- Carries a wire feeder behind a robot's elbow.
- Datum: elbow axis and centre plane; X forward, Y left, Z up.
- Elbow seat: flat, at Z 88, from X −54 to −8 and 54 mm to each side. M8 threads at X −42 and −20, Y ±40.
- The feeder stands on four insulators, 25 mm across with M6 threads from below, at X −260 and −110, Y −105 and 5. Their feet are at Z 96.
- Feeder: 6 kg, centred near X −169, Y −43. Add a 150 N tug downward.
- A cover that comes off sideways begins at X −3.
- The elbow has to swing this weight, so keep it light.
- Spatter, dust. 400 a year.

Seat and insulators are parallel and 8 mm apart in height, so one flat plate 8 mm thick joins them without a bend. It is laser-cut from S235, tumbled and powder coated.

The load is 6 × 9.81 + 150 = 209 N, and it hangs 115 mm behind the seat's edge. That is 24 N m. There the plate is 108 mm wide, with a section modulus of 108 × 8² / 6 = 1,152 mm³, so the stress is 21 MPa. That leaves room for the jolts of a moving arm.

Behind the seat the outline spreads to the right, because the feeder's feet do. Its front edge is at X −8 and leaves 5 mm to the cover. The middle between the four feet carries little, so a window of 110 × 80 mm is cut there, which saves about 0.5 kg. Its corners are rounded 15 mm to keep cracks from starting.

The part in OpenSCAD (millimetres):

```openscad
// Feeder bracket. X and Y count from the elbow's datum; the underside is drawn at Z 0 and lies at Z 88 on the elbow.

$fn = 96;

CLEAR_M6 = 6.6;
CLEAR_M8 = 9;
BRACKET_T = 8;
BRACKET_HOLES = [for (x = [-42, -20], y = [-40, 40]) [x, y]];
FEET_HOLES = [for (x = [-260, -110], y = [-105, 5]) [x, y]];

OUTLINE = [
    [-8, -54, 6], [-8, 54, 6], [-70, 54, 20], [-280, 24, 10],
    [-280, -122, 10], [-96, -122, 20], [-56, -54, 10]
];

function unit(v) = v / norm(v);

// The arc that rounds corner p, from the side of before to the side of after.
function arc(before, p, after, r) =
    let (
        a = unit(before - p),
        b = unit(after - p),
        turning = cross(b, a),
        centre = p + (a + b) * r / abs(turning),
        start = p + a * r * (1 + a * b) / abs(turning) - centre,
        from = atan2(start[1], start[0]),
        swing = sign(turning) * (180 - acos(a * b)),
        steps = ceil($fn * abs(swing) / 360)
    )
    [for (i = [0 : steps]) centre + r * [cos(from + swing * i / steps), sin(from + swing * i / steps)]];

// The outline of a polygon whose corners (u, v, radius) are rounded.
module corners(points) {
    n = len(points);
    xy = [for (p = points) [p[0], p[1]]];
    polygon([
        for (i = [0 : n - 1])
            each arc(xy[(i + n - 1) % n], xy[i], xy[(i + 1) % n], points[i][2])
    ]);
}

module oblong(u0, u1, v0, v1, r) {
    corners([[u0, v0, r], [u1, v0, r], [u1, v1, r], [u0, v1, r]]);
}

module rounds(at, d) {
    for (p = at)
        translate(p) circle(d = d);
}

linear_extrude(height = BRACKET_T)
    difference() {
        corners(OUTLINE);
        rounds(BRACKET_HOLES, CLEAR_M8);
        rounds(FEET_HOLES, CLEAR_M6);
        oblong(-245, -135, -90, -10, 15);
    }
```
